A stir wire 0.8 mm thick hangs into a sample tube and is shaken fore and aft at about 42 Hz, up to 4.4° each way. Your part joins it to the leaf spring that swings it.

Put the datum on the wire's axis, at the level of the part's underside. The wire runs vertically through the part. The leaf's front face is the plane x 13.8. Two M3 screws enter from the front at y 7.8 and 16.8, height 5, pass through your part and the 0.2 mm leaf, and end in a 3 mm thick tapped clapper behind it. The screws are 6 mm long under the head. The leaf is 17 mm wide, centred on y 12.3.

The wire gets replaced now and then. It must come back to the same axis and not work loose as it strikes the tube. Every gram lowers the resonance, so keep it light. We build 800 instruments a year, with one of these in each.

The wire stands 13.8 mm ahead of the leaf and 12.3 mm to one side of its middle, so the yoke is an L in plan. I mill it from 6061 aluminium, which is light and still takes M3 threads.

One leg is a pad 3 mm thick and 12 mm high behind the screw heads. With the leaf and clapper that makes 6.2 mm, so the 6 mm screws use nearly the whole thread. The other leg is a solid block round the wire.

The wire's hole is 1.2 mm, easy to drill through 12 mm, and its axis is set 0.2 mm toward the clamping screws. Pressed against the far wall, the 0.8 mm wire then lies exactly on the datum, each time it is changed.

Two M3 set screws, at heights 3 and 9, hold it at two points so that it can't tilt. Their threads are blind and stop short of the far wall, so the wire is pressed on solid metal. The full thread ends 1.5 mm before the wire, so a plain set screw would not reach it: use M3 × 6 with a dog point (ISO 4028), whose 2 mm dog passes down the 2.5 mm tap drill hole. These two and the two leaf screws get thread lock against the shaking, and the set screws get it afresh with each new wire.

The model, in FreeCAD:

```python
"""Yoke. The wire's axis is at x 0, y 3.2 here, so each y is 3.2 more than from the brief's datum."""

import FreeCAD as App
import Part
from FreeCAD import Vector
from math import radians, sqrt, tan

X, Y, Z = Vector(1, 0, 0), Vector(0, 1, 0), Vector(0, 0, 1)
PITCH = {3: 0.5, 4: 0.7, 5: 0.8, 6: 1, 12: 1}
CLEAR = {3: 3.4, 4: 4.5, 5: 5.5}


def pair(half):
    return -half, half


WIRE_Y = 3.2
COIL_Y = 15.5
COIL_ENDS = (14, 51)
COIL_W = 17
LEAF_T = 0.2
LEAF_YS = pair(4.5)
CLAPPER_H = 10
YOKE_H = 12
YOKE_PAD = 3


def outline(points):
    """A polygon; a third number rounds that corner, which must be square."""
    spots = [Vector(p[0], p[1], 0) for p in points]
    starts, ends, arcs = [], [], []
    for i, p in enumerate(points):
        spot = spots[i]
        if len(p) == 3:
            r = p[2]
            u = (spots[i - 1] - spot).normalize()
            v = (spots[(i + 1) % len(spots)] - spot).normalize()
            start, end = spot + u * r, spot + v * r
            middle = spot + (u + v) * (r * (1 - 1 / sqrt(2)))
            arcs.append(Part.Arc(start, middle, end).toShape())
        else:
            start = end = spot
            arcs.append(None)
        starts.append(start)
        ends.append(end)
    edges = []
    for i, arc in enumerate(arcs):
        edges.append(Part.LineSegment(ends[i - 1], starts[i]).toShape())
        if arc:
            edges.append(arc)
    return Part.Face(Part.Wire(edges))


def tapped(d, depth, place):
    """A blind tapped hole along Y, with its tap drill three pitches deeper."""
    r = (d - PITCH[d]) / 2
    bottom = depth + 3 * PITCH[d]
    steps = [(0, 0), (d / 2, 0), (d / 2, depth), (r, depth), (r, bottom), (0, bottom + r * tan(radians(31)))]
    points = [place + Y * along + Z * out for out, along in steps]
    return Part.Face(Part.makePolygon(points + points[:1])).revolve(place, Y, 360)


back, end = COIL_ENDS[0] - LEAF_T, COIL_Y + COIL_W / 2
yoke = outline([(-4, -4, 1), (back, -4, 1), (back, end), (back - YOKE_PAD, end),
                (back - YOKE_PAD, WIRE_Y + 2, 3), (-4, WIRE_Y + 2, 1)]).extrude(Z * YOKE_H)

holes = [Part.makeCylinder(1.2 / 2, YOKE_H, Vector(0, WIRE_Y - 0.2, 0), Z)]
holes += [tapped(3, 5.3, Vector(0, -4, z)) for z in (3, 9)]  # blind, so that the wire lies on solid metal
holes += [Part.makeCylinder(CLEAR[3] / 2, YOKE_PAD, Vector(back - YOKE_PAD, COIL_Y + y, CLAPPER_H / 2 + 0), X)
          for y in LEAF_YS]
for hole in holes:
    yoke = yoke.cut(hole)

result = yoke
Part.show(result)
```
